The round head of a vacuum system is clad in thin curved covers. This upright carries the joint between two of them at the left rear, and one corner of the roof.

Datum: the head's axis, at the top of the steel ring that the upright stands on; angles run anticlockwise from the right. The covers' inner face is at radius 360 mm, and they meet at 152°. The roof's underside is 493 mm up.

Cover holes, 5.5 mm, that need a thread behind them:

- at 154°, heights 8, 164, 320 and 476 mm;
- at 146°, heights 13, 91 and 169 mm.

One roof screw comes down at 150°, radius 354 mm. A small switch bracket will be welded to the edge at 157°. The covers come off for service, so the threads must last. Loads are light: sheet metal and hands. Twenty a year.

The roof screw sets the thickness. It goes down into the upright's top edge, and an M5 thread in a 12 mm edge has 3.5 mm of metal on each side. The same 12 mm gives the cover screws long threads that outlast repeated service.

The rib is S235, which welds to the ring below. A longer plate, cut by laser to the rib's height, is rolled so that its outer face has the covers' inner radius of 360 mm and both sheets lie on it without a gap. The rib is then sawn from the middle of it: a blank only 82 mm long would not span the rolls, and the ends of any rolled plate stay flat. The holes are drilled and tapped M5 afterwards.

It spans 144° to 157°, 82 mm along the outside. That takes in both rows of screws, backs the seam between them, and ends where the switch bracket is welded. It is 493 mm high, so the roof rests on it. The seven cover threads go right through; the roof thread is 12 mm deep.

The part in build123d (millimetres):

```python
"""Left rear rib."""

import math
from build123d import *

DECK_Z = 900
PLATE_T = 25
RING_T = 15
DRUM_H = 240
FLOOR_Z = DECK_Z + PLATE_T
DRUM_Z = FLOOR_Z + RING_T
LID_Z = DRUM_Z + DRUM_H + RING_T
HEAD_Z = LID_Z + PLATE_T
HEAD_R = 362
SHELL_T = 2
HEAD_TOP = 1730
CAGE_T, RIB_T = 15, 12
RIB_H = HEAD_TOP - SHELL_T - HEAD_Z - CAGE_T
RIBS = {"Front rib": (-46, -37), "Right rear rib": (24, 31), "Left rear rib": (144, 157)}
SCREW_ROWS = (1243, 1399, 1555, 1711)
SHELL_SCREWS = [(a, z) for a in (-41.5, 26.5, 154, 221.5) for z in SCREW_ROWS] + [(a, z) for a in (29.5, 146) for z in (1248, 1326, 1404)] + [(270, 1228)]
LOW, HIGH = (Align.CENTER, Align.CENTER, Align.MIN), (Align.CENTER, Align.CENTER, Align.MAX)
CUT = Mode.SUBTRACT
UP = (0, 0, 1)
RIGHT = (1, 0, 0)


def polar(radius, angle):
    return radius * math.cos(math.radians(angle)), radius * math.sin(math.radians(angle))


def facing(point, way):
    """A place whose z points the given way; its y points up where it can."""
    level = Vector(UP).cross(Vector(way))
    return Plane(point, x_dir=level if level.length > 0.01 else RIGHT, z_dir=way).location


def radial(radius, angle, z):
    return facing((*polar(radius, angle), z), (*polar(1, angle), 0))


def disc(d, z0, z1, at=((0, 0),), mode=Mode.ADD):
    with Locations(*[(x, y, z0) for x, y in at]):
        Cylinder(d / 2, z1 - z0, align=LOW, mode=mode)


def drill(d, z0, z1, at=((0, 0),)):
    disc(d, z0, z1, at, CUT)


def cross_drill(d, depth, *places):
    """Holes that run from each place against its z."""
    with Locations(*places):
        Cylinder(d / 2, depth, align=HIGH, mode=CUT)


def turned(*profile, mode=Mode.ADD, start=0, arc=360):
    """Revolves a profile of (radius, z) about z."""
    with BuildSketch(Plane.XZ.rotated((0, 0, start))) as section:
        Polygon(*profile, align=None)
    revolve(section.sketch, axis=Axis.Z, revolution_arc=arc, mode=mode)


def sleeve(outside, bore, z0, z1, mode=Mode.ADD, start=0, arc=360):
    turned((bore / 2, z0), (outside / 2, z0), (outside / 2, z1), (bore / 2, z1), mode=mode, start=start, arc=arc)


SHELL_IN = HEAD_R - SHELL_T
ROOF_SCREWS = [polar(SHELL_IN - RIB_T / 2, a) for a in (-41.5, 29.5, 150, 221.5)]


def shell_holes(d, spots, start, end, base):
    """Radial holes between two angles, in a piece that starts at the height base."""
    places = [radial(HEAD_R + 1, a, z - base) for a, z in spots if start < a < end]
    if places:
        cross_drill(d, 16, *places)


name = "Left rear rib"

start, end = RIBS[name]
with BuildPart() as bar:
    sleeve(2 * SHELL_IN, 2 * (SHELL_IN - RIB_T), 0, RIB_H, start=start, arc=end - start)
    shell_holes(5, SHELL_SCREWS, start, end, HEAD_Z + CAGE_T)
    drill(5, RIB_H - 12, RIB_H, ROOF_SCREWS)

result = bar.part
```
